The brakes in an arm's elbow and three wrists slip above a set torque, because a disc spring presses their friction washers together. Design the part that loads this spring, lets us set the torque, and carries the motor's encoder ring. The rotor shaft has an M19 x 0.75 thread, which a 4 mm wide slot across the shaft interrupts on both sides, and ends 3 mm beyond the spring. The spring pushes back close to its 19.2 mm bore: with 580 N at the elbow, squeezed by 0.55 mm, and with 120 N at the wrists, squeezed by 0.25 mm. The encoder ring is 22.08 mm in bore, 34 mm outside and 2 mm thick, and its face lies level with the shaft's end. We set the torque on the bench, before the ring goes on, with a spanner that has two 2 mm pins 30 mm apart. It turns at up to 3000 rpm. 200 a year.

The ring takes 2 of the 3 mm available, so the nut is a 1 mm flange with a 2 mm hub. The hub is 22 mm across and centres the ring, with 0.04 mm all round for adhesive. The flange is 34 mm across, like the ring.

The thread runs through all 3 mm, which is four turns. The shaft's slot takes 4 mm out of each turn on both sides, so under 580 N they see about 580 / ((π x 19 - 2 x 4) x 1.5) = 7.5 MPa of shear, which is little for steel. The spring bears next to the thread, so the thin flange is hardly bent.

The fine pitch makes the setting easy: the elbow's full 580 N comes on over 0.73 of a turn. Two holes on a 30 mm circle are for the spanner. They are drilled 2.2 mm, because 2 mm would leave its 2 mm pins no play, and the pins might not go in. The ring covers the holes afterwards, so the setting has to be locked first; threadlocker does that.

Free-cutting steel, turned from hollow bar, gives a clean fine thread at little cost. It is blackened against rust.

CAD program (OpenSCAD, mm):

```openscad
// Clutch nut.
// Set with a pin spanner to the slip torque, and locked with threadlocker;
// the motor's encoder ring is then bonded on its hub.

$fn = 96;

NUT = 3;
NUT_PINS = 15;
RING_R = 17;
RING = 2;

journal = 20 / 2;
rotor_stub = journal - 0.5;
nut_hub = rotor_stub + 1.5;
pin_hole = 2.2;  // with play for the spanner's 2 mm pins
eps = 0.5;

module clutch_nut_profile(bore) {
    polygon([
        [bore, 0], [RING_R, 0], [RING_R, NUT - RING],
        [nut_hub, NUT - RING], [nut_hub, NUT], [bore, NUT]
    ]);
}

module clutch_nut() {
    difference() {
        rotate_extrude() clutch_nut_profile(rotor_stub);
        for (angle = [0, 180])
            rotate([0, 0, angle])
                translate([NUT_PINS, 0, -eps])
                    cylinder(d = pin_hole, h = NUT - RING + 2 * eps);
    }
}

clutch_nut();
```
